Job: the top front member of a welded steel cabinet that carries a heavy instrument. Positions are from the cabinet's middle (x) and the room floor (z).

The rail runs between two 40 x 40 mm corner posts, inner faces at x = ±895, and its top is level with theirs at z = 800. A 40 x 40 post supports it from below at x = 103; that post ends at z = 760. Behind it, two 40 mm square bearers meet it at x = ±850 and bring 1,100 N each from the instrument above.

Four magnet catches for the cabinet doors screw into its front face on M4 studs at x = -477.5, -354.5, 457.5 and 580.5, z = 775. Each is pulled with 35 N at every opening. Two 6 mm thick door lugs are welded to the same face near the middle. The inside can't be reached after welding. Yearly need: 150.

Posts and bearers are all 40 mm square, and the gap from the middle post to the top is 40 mm, so a 40 x 40 mm steel tube joins them with flush faces. Sawn length is 1,790 mm.

The load looks large but lands only 45 mm from the posts. Bending is 1,100 x 45 = 49,500 N·mm; over a section modulus of 5,500 mm³, with the rounded corners taken off, that is 9 MPa. Strength doesn't set the wall, the threads do: 4 mm gives the M4 catch studs over five turns without inserts, and 35 N is little for that.

So the only machining is four tapped holes in the front face. S235 suits welding to the posts, bearers and lugs. The rail gets its powder coat with the whole frame, threads masked.

The part in CadQuery (millimetres):

```python
"""Front rail."""

import cadquery as cq

SEAM = 935
GAP = 3
EDGE = SEAM - GAP / 2  # covers end here
TUBE, TUBE_WALL = 40, 4
POST_X, FRONT_Y, MIDDLE = 915, -325, 103
FRAME_TOP = 800
RAIL_Z = FRAME_TOP - TUBE / 2
SEAMS = [-EDGE - GAP / 2, -416, MIDDLE, 519, EDGE + GAP / 2]  # between the four doors

FREE = [(SEAMS[k + 1 - k % 2] - way * GAP / 2, way) for k, way in enumerate((1, -1, 1, -1))]  # free edge, way
CATCHES = [(free - way * 60, RAIL_Z - 5) for free, way in FREE]  # x, z on the front face

length = 2 * POST_X - TUBE
inside = TUBE - 2 * TUBE_WALL

bore = cq.Workplane("XY").box(length, inside, inside).edges("|X").fillet(TUBE_WALL)
rail = (
    cq.Workplane("XY")
    .box(length, TUBE, TUBE)
    .edges("|X")
    .fillet(2 * TUBE_WALL)
    .cut(bore)
    .translate((0, FRONT_Y, RAIL_Z))
)

catch_holes = (
    cq.Workplane("XZ", origin=(0, FRONT_Y - TUBE / 2, 0))
    .pushPoints(CATCHES)
    .circle(4 / 2)
    .extrude(-8)
)

result = rail.cut(catch_holes)
```
